This single-use part holds 96 small reactions in a thermal cycler. Heights are from the well tips.

- Grid: 8 × 12 wells at 9.00 mm.
- Cycler block: wells hang on 17° cones (included), 6.0 mm across at height 11 mm. Hole mouths reach 6.4 mm; the block's face may be wider than the part.
- Heated lid: meets the part at 20.5 to 23 mm, pressing 300 N at 105 °C.
- Closures: film, or plugs for a 5.5 mm bore, 2.5 mm deep. Vapour reaches 1.1 bar.
- Heat: 25 µL makes 60% of a block step in 6 s.
- Tray: 127.76 × 85.48 mm, at most 4 mm larger than the part; a corner key with 6 mm legs at A12.
- Sides: 10 N grip on 20 mm pads; room for a 20 × 4.5 mm label.
- Mass: under 22 g.
- Autoclaved once, empty, at 121 °C.
- 2,000,000 a year.

Heat sets the thinnest wall. Through 0.25 mm of polypropylene, 25 µL makes 60% of a step in about 4.3 s, before contact losses; 0.5 mm would take about 7 s. Polypropylene also survives 121 °C and keeps the part at 19 g.

The lid gives each well 3.1 N. Raised rims with 0.65 mm lands take it and pass it down the necks, so a 1 mm deck is enough. The mouth stops at 6.0 mm because vapour there already lifts the film with 3.1 N.

The side wall ends at 12.9 mm. A block with 6.4 mm mouths has its face at 12.34 mm, so the cones seat first, and 5.2 mm of flat wall remains for the label.

It is one injection moulding, drafted for a straight pull. Six gate dimples, each amid 16 wells, keep every well centre within 19.1 mm of a gate. The A12 corner is cut for the key.

CAD program (build123d, mm):

```python
"""Plate."""

from math import cos, radians, tan
from build123d import *

COLUMNS, ROWS, PITCH = 12, 8, 9
HEIGHT = 20.7
SHOULDER_D = 6
CONE_H = 11  # the cone bears with the tip 0.3 or more off the floor of the block's hole
CONE_ANGLE = 17  # included
TIP_FLAT = 0.1  # taken off the round tip, where the mould's vent pin ends
NECK_DRAFT = 1
FLARE_H = 0.6  # thickens the neck into the deck and leads the melt in
BORE_D = 5.5
MOUTH_D = 6  # at 95 C the vapour lifts the film here with less force than the lid puts on the rim
LEAD_IN_H = 1
BORE_DRAFT = 0.5
CONE_WALL = 0.25  # thin, to pass heat
FLOOR = 0.3  # little thicker than the cone that it is packed through
RIM_D, RIM_H, RIM_DRAFT = 7.8, 0.8, 10
RIM_R = 0.3  # rounds the crest, and the foot into the deck
DECK_L, DECK_W = 124, 83
WALL = 1  # deck and skirt
SKIRT_H = 7  # clears a block with 6.4 mouths, the widest, by over 0.5, so that undersize cones still seat first
SKIRT_DRAFT = 1.5
FOOT_W, FOOT_H, FOOT_R = 0.6, 1.3, 0.3
CUT_CORNER = 6.3  # key at A12
CORNER_R, EDGE_R = 1.5, 0.5
ROOT_R = 0.3  # between deck and skirt, inside
RECESS_DEPTH, RECESS_ANGLE = 1.1, 30
END_RECESS_L = 30
SIDE_RECESS_L, SIDE_RECESS_PITCH = 25, 52.5
EJECTOR_D = 2.6
EJECTOR_DEPTH = 0.05
GATE_FIELD = 4
DIMPLE_D, DIMPLE_DEPTH, DIMPLE_DRAFT = 3.6, 0.2, 70
PAD_D = 4.5
DECK_Z = HEIGHT - RIM_H
UNDER_Z = DECK_Z - WALL
SKIRT_Z = DECK_Z - SKIRT_H
GATE_GRID = GATE_FIELD * PITCH, GATE_FIELD * PITCH, COLUMNS // GATE_FIELD, ROWS // GATE_FIELD


def slope(angle):
    return tan(radians(angle))


def skirt_plan(grow):
    """The skirt's outline at its lower edge, moved outward by grow."""
    with BuildSketch() as plan:
        Rectangle(DECK_L, DECK_W)
        chamfer(plan.vertices().group_by(Axis.X)[-1].sort_by(Axis.Y)[-1], CUT_CORNER)
        inward = dict(rotation=90, align=(Align.CENTER, Align.MIN), mode=Mode.SUBTRACT)
        with PolarLocations(DECK_L / 2, 2):
            Trapezoid(END_RECESS_L, RECESS_DEPTH, RECESS_ANGLE, **inward)
        with GridLocations(SIDE_RECESS_PITCH, 0, 2, 1), PolarLocations(DECK_W / 2, 2, start_angle=90):
            Trapezoid(SIDE_RECESS_L, RECESS_DEPTH, RECESS_ANGLE, **inward)
        fillet(plan.vertices(), CORNER_R)
        offset(amount=SKIRT_H * slope(SKIRT_DRAFT) + grow)
    return plan.sketch


def round_end(r, z):
    """The arc that closes a well's cone, of radius r at height z, with a sphere."""
    sweep = 90 - CONE_ANGLE / 2
    radius = r / slope(sweep / 2)
    return CenterArc((0, z + radius), radius, -90, sweep)


def well_outline():
    """Half the outline of one well: tip, cone, neck and rounded sealing rim."""
    tip = round_end(SHOULDER_D / 2 - (CONE_H + TIP_FLAT) * slope(CONE_ANGLE / 2), -TIP_FLAT)
    neck_z = UNDER_Z - FLARE_H
    neck_r = SHOULDER_D / 2 + (neck_z - CONE_H) * slope(NECK_DRAFT)
    rim_foot = RIM_D / 2 + RIM_H * slope(RIM_DRAFT) + RIM_R * slope((90 - RIM_DRAFT) / 2)
    with BuildSketch() as outline:
        with BuildLine():
            add(tip)
            blend = CenterArc((rim_foot, DECK_Z + RIM_R), RIM_R, -90, RIM_DRAFT - 90)
            Polyline(tip @ 1, (SHOULDER_D / 2, CONE_H), (neck_r, neck_z), blend @ 0)
            Polyline(blend @ 1, (RIM_D / 2, HEIGHT), (0, HEIGHT), tip @ 0)
        make_face()
        fillet(outline.vertices().group_by(Axis.Y)[-1].sort_by(Axis.X)[-1], RIM_R)
        split(bisect_by=Plane.ZX)
    return outline.sketch


def well_inside():
    """The room in one well: round floor, cone, bore and lead-in."""
    cone, draft = slope(CONE_ANGLE / 2), slope(BORE_DRAFT)
    throat_z = HEIGHT - LEAD_IN_H
    floor_r = SHOULDER_D / 2 - (CONE_H - FLOOR) * cone - CONE_WALL / cos(radians(CONE_ANGLE / 2))
    rise = (BORE_D / 2 - (throat_z - FLOOR) * draft - floor_r) / (cone - draft)  # to where the cone meets the bore
    floor = round_end(floor_r, FLOOR)
    with BuildPart() as room:
        with BuildSketch(Plane.XZ):
            with BuildLine():
                add(floor)
                Polyline(floor @ 1, (floor_r + rise * cone, FLOOR + rise), (BORE_D / 2, throat_z),
                         (MOUTH_D / 2, HEIGHT), (0, HEIGHT), floor @ 0)
            make_face()
        revolve(axis=Axis.Z)
    return room.part


outline = well_outline()

# One well, solid
with BuildPart() as well:
    with BuildSketch(Plane.XZ):
        add(outline)
    revolve(axis=Axis.Z)

with BuildPart() as plate:
    # Deck and skirt, with the foot bead
    with BuildSketch(Plane.XY.offset(SKIRT_Z)):
        add(skirt_plan(FOOT_W))
    extrude(amount=FOOT_H, taper=SKIRT_DRAFT)
    fillet(plate.edges().group_by(Axis.Z)[-1], FOOT_R)
    with BuildSketch(Plane.XY.offset(SKIRT_Z)):
        add(skirt_plan(0))
    extrude(amount=SKIRT_H, taper=SKIRT_DRAFT)
    fillet(plate.edges().group_by(Axis.Z)[-1], EDGE_R)

    # Open underside
    with BuildSketch(Plane.XY.offset(SKIRT_Z)):
        add(skirt_plan(-WALL))
    extrude(amount=SKIRT_H - WALL, taper=SKIRT_DRAFT, mode=Mode.SUBTRACT)
    fillet(plate.edges(Select.LAST).group_by(Axis.Z)[-1], ROOT_R)

    # Wells
    with GridLocations(PITCH, PITCH, COLUMNS, ROWS):
        add(well.part)
        add(well_inside(), mode=Mode.SUBTRACT)

    # Ejector marks
    with BuildSketch(Plane.XY.offset(DECK_Z)):
        with GridLocations(PITCH, PITCH, COLUMNS + 1, ROWS + 1):
            Circle(EJECTOR_D / 2)
    extrude(amount=-EJECTOR_DEPTH, mode=Mode.SUBTRACT)

    # Gate dimples, in place of six of the ejector marks, and their pads
    with BuildSketch(Plane.XY.offset(DECK_Z)), GridLocations(*GATE_GRID):
        Circle(DIMPLE_D / 2)
    extrude(amount=-DIMPLE_DEPTH, taper=DIMPLE_DRAFT, mode=Mode.SUBTRACT)
    with BuildSketch(Plane.XY.offset(UNDER_Z)), GridLocations(*GATE_GRID):
        Circle(PAD_D / 2)
    extrude(amount=-DIMPLE_DEPTH, taper=DIMPLE_DRAFT)

result = plate.part
```
